This strip closes the front of a rack server above its drive bays. Datum: the unit's middle, the front face (y = 0) and the underside.

Behind it stands a 1 mm steel rail, its front at y = 6. The rail has five windows, 8 mm wide, from 37.2 to 39.3 mm up, at x = -200, -125, -50, 60 and 175. Two locating slots, 4.4 wide and 2.8 high, are at x = ±208.5, 36.3 up. A steel lip lies above at 42.3 mm, side walls stand at x = ±212.9, and tray levers below reach 28.7 mm.

Nine light-guide ends, 4.2 mm in diameter, come through at 36.3 up, from x = 76.8 at 7.5 mm pitch. A 4.6 mm button comes through at x = 145. Just behind the strip, the guide's ends stand on a bar 5.6 mm high, from x = 73.8 to 139.8, and the button has a collar 6.4 mm in diameter. Both parts are put in before this strip, which must keep them from falling out forwards. It works between 0 and 60 °C, must be flame-rated and goes on without tools. 15,000 a year.

Flame-rated PC-ABS, moulded 1.8 mm thick, carries the clips, pegs and ribs in one piece. Five arms pass through the rail's windows, and their barbs catch 0.55 mm above the windows' top edges. Six ribs reach the rail's front face, so the strip is held fore and aft with 0.15 mm of play.

Length needs care. Over 40 K a 424 mm strip grows 424 x 70e-6 x 40 = 1.2 mm, or 0.6 mm an end. The ends stop 0.9 mm short of the walls, and the round pegs can move sideways in their slots while these fix the height.

The lamp holes are 4.5 mm and the button's hole 5.0 mm, for free entry; the guide's bar and the button's collar are too large for them and stay behind the strip. Walls, arms and pegs have 1 degree of draft; one slide frees the barbs.

The part in FreeCAD (millimetres):

```python
"""Fascia."""

from math import radians, tan

import FreeCAD as App
import Part
from FreeCAD import Vector

WIDTH = 430
T = 1
SIDE = WIDTH / 2
COVER_T = 0.8
JOGGLE = COVER_T + 0.3
UPPER_WALL = SIDE - JOGGLE - T  # inner face of a wall above its joggle
RAIL_Y = 6
FASCIA_T, FASCIA_Z, FASCIA_HALF = 1.8, (30.3, 42.2), UPPER_WALL - 0.9  # its ends have room for shrinkage and warmth
LAMP_X, LAMP_Z, LAMP_D = [76.8 + 7.5 * k for k in range(9)], 36.3, 4.2
BUTTON_X = 145
BUTTON_D = 4.6
STEM_D = 2.6
STEM_END = 8.6
SNAP_X, SNAP_W, SNAP_Z, BARB = (-200, -125, -50, 60, 175), 6, (38.1, 39.3), 0.55
PEG_X, SNAP_PLAY, RIB_X = (-208.5, 208.5), 0.15, [*(x + SNAP_W for x in SNAP_X), BUTTON_X + 5]
DRAFT = 1


def span(middle, size):
    return middle - size / 2, middle + size / 2


def drafted(x, y, z):
    """A moulded box that narrows from y[0] to y[1]."""
    inset = abs(y[1] - y[0]) * tan(radians(DRAFT))
    (y1, in1), (y2, in2) = sorted([(y[0], 0), (y[1], inset)])
    return Part.makeWedge(
        x[0] + in1, y1, z[0] + in1, z[0] + in2, x[0] + in2,
        x[1] - in1, y2, z[1] - in1, z[1] - in2, x[1] - in2,
    )


def peg(x, z, d, y):
    """Moulded round peg at (x, z) that narrows from y[0] to y[1]."""
    length = abs(y[1] - y[0])
    return Part.makeCone(
        d / 2,
        d / 2 - length * tan(radians(DRAFT)),
        length,
        Vector(x, y[0], z),
        Vector(0, y[1] - y[0], 0),
    )


def holes(points, d, reach):
    return [Part.makeCylinder(d / 2, 2 * reach, Vector(x, -reach, z), Vector(0, 1, 0)) for x, z in points]


back = RAIL_Y + T + SNAP_PLAY
fascia = drafted((-FASCIA_HALF, FASCIA_HALF), (FASCIA_T, 0), FASCIA_Z)
details = []
for x in SNAP_X:
    barb_x = span(x, SNAP_W - 0.4)
    profile = [
        Vector(barb_x[0], y, z)
        for y, z in [
            (back, SNAP_Z[1] - 0.5),
            (back + 2, SNAP_Z[1] - 0.5),
            (back + 2, SNAP_Z[1] - 0.2),
            (back + 0.3, SNAP_Z[1] + BARB),
            (back, SNAP_Z[1] + BARB),
        ]
    ]
    barb = Part.Face(Part.makePolygon(profile + profile[:1])).extrude(Vector(barb_x[1] - barb_x[0], 0, 0))
    details += [drafted(span(x, SNAP_W), (FASCIA_T, back + 2), SNAP_Z), barb]
for x in RIB_X:
    details.append(drafted(span(x, 1.25), (FASCIA_T, RAIL_Y), (32.5, SNAP_Z[0])))
for x in PEG_X:
    details.append(peg(x, LAMP_Z, STEM_D + 0.1, (FASCIA_T, STEM_END)))
fascia = fascia.multiFuse(details)
fascia = fascia.cut(holes([(x, LAMP_Z) for x in LAMP_X], LAMP_D + 0.3, FASCIA_T))
fascia = fascia.cut(holes([(BUTTON_X, LAMP_Z)], BUTTON_D + 0.4, FASCIA_T))

result = fascia.removeSplitter()
Part.show(result)
```
